We need 12,000 arms a year, four to each quadcopter frame, and one part must serve all four corners. Measure from the frame's centre, along the arm.

- Motor axis at 141.5 mm. The motor is up to 28 mm across and screwed from below with M3, opposite holes 16 and 19 mm apart, at 45 degrees to the arm. Its shaft end turns in a 7 mm circle under the base.
- The root lies between two flat plates, with M3 screws at 21.6 and 42.4 mm.
- Neighbouring arms lie at 90 degrees on both sides and meet at the centre.
- The nearest post, 5 mm thick, stands 32.9 mm out and 11.7 mm to the side.

The motor lifts 10 N and may rise 1.5 mm. A hand may push 100 N up or down there. Crashes are common, so give the motor some cover from the side. Mass matters.

Stiffness for little mass points to carbon-epoxy sheet, routed with the weave along the shank. The post allows 9.2 mm each side of the centreline; a 16.5 mm shank uses 8.25.

The hand's push peaks at the outer screw hole: 100 x 99.1 / (13.3 x 4²/6) = 279 MPa at 4 mm thick, against 500. At 3 mm it would be 497. Thrust lifts the motor 0.67 mm, leaving the rest of the 1.5 mm for give at the root.

The root is mitred to 90 degrees and stands 0.1 mm from its neighbours, so they guide it onto its screws. The pad has a radius of 16 mm, set 1.5 mm outwards, and a point to one side reaches about 23 mm from the motor axis to take knocks. All holes go straight through, so the arm can be turned over for the opposite side. Four radial slots take both screw spacings, and an 8 mm hole clears the shaft.

The model, in CadQuery:

```python
"""Arm. Mitred root with two screw holes, parallel shank, and a motor pad with its point to one side."""

from math import sqrt
import cadquery as cq

WHEELBASE = 283
ARM_T = 4
STACK_SQUARE = 30.5  # flight controller standard: M3 on 30.5 x 30.5
ARM_SCREW_SQUARE = 60
M3_CLEAR = 3.2
REACH = WHEELBASE / 2
ARM_W = 16.5
ROOT_GAP = 0.1  # between the mitred roots of neighbours, which guide an arm onto its screw holes
ROOT_R = 2
PAD_R, PAD_SHIFT = 16, 1.5
LEAF_NECK, LEAF_CROWN, LEAF_POINT, LEAF_HEEL = -18, (4, 16.3), (21.4, 11.1), (14, -2)
LEAF_NECK_R, LEAF_POINT_R, LEAF_NOTCH_R, PAD_NECK_R = 25, 2.5, 8, 14
SHAFT_HOLE_D = 8
MOTOR_SCREWS = (16, 19)  # 22xx motor base: M3, opposite holes 16 and 19 apart
MOTOR_SLOT_R, MOTOR_SLOT_L = sum(MOTOR_SCREWS) / 4, 5.2


def corner(body, x, y):
    """The body's upright edge nearest to a point."""
    return body.edges("|Z").edges(cq.selectors.NearestToPointSelector((x, y, ARM_T / 2)))


half = ARM_W / 2
tip = ROOT_GAP / sqrt(2)
neck, crown, point, heel = [(REACH + x, y) for x, y in ((LEAF_NECK, half), LEAF_CROWN, LEAF_POINT, LEAF_HEEL)]
pad_x = REACH + PAD_SHIFT

shank = (
    cq.Workplane("XY")
    .polyline([(tip, 0), (tip + half, -half), (REACH, -half), (REACH, half), (tip + half, half)])
    .close()
    .extrude(ARM_T)
    .edges("|Z except >X")
    .fillet(ROOT_R)
)
pad = cq.Workplane("XY").center(pad_x, 0).circle(PAD_R).extrude(ARM_T)
# the leaf point that guards the motor
leaf = (
    cq.Workplane("XY")
    .moveTo(*neck)
    .lineTo(*heel)
    .lineTo(*point)
    .threePointArc(crown, neck)
    .close()
    .extrude(ARM_T)
)

arm = shank.union(pad).union(leaf)
arm = corner(arm, *neck).fillet(LEAF_NECK_R)
arm = corner(arm, *point).fillet(LEAF_POINT_R)
arm = corner(arm, pad_x + PAD_R, half / 2).fillet(LEAF_NOTCH_R)
arm = corner(arm, pad_x - PAD_R, -half).fillet(PAD_NECK_R)

motor_holes = (
    cq.Workplane("XY", origin=(REACH, 0, 0))
    .circle(SHAFT_HOLE_D / 2)
    .polarArray(MOTOR_SLOT_R, 45, 360, 4)
    .slot2D(MOTOR_SLOT_L, M3_CLEAR)
    .extrude(ARM_T)
)
root_holes = (
    cq.Workplane("XY")
    .pushPoints([(STACK_SQUARE / sqrt(2), 0), (ARM_SCREW_SQUARE / sqrt(2), 0)])
    .circle(M3_CLEAR / 2)
    .extrude(ARM_T)
)

result = arm.cut(motor_holes).cut(root_holes)
```
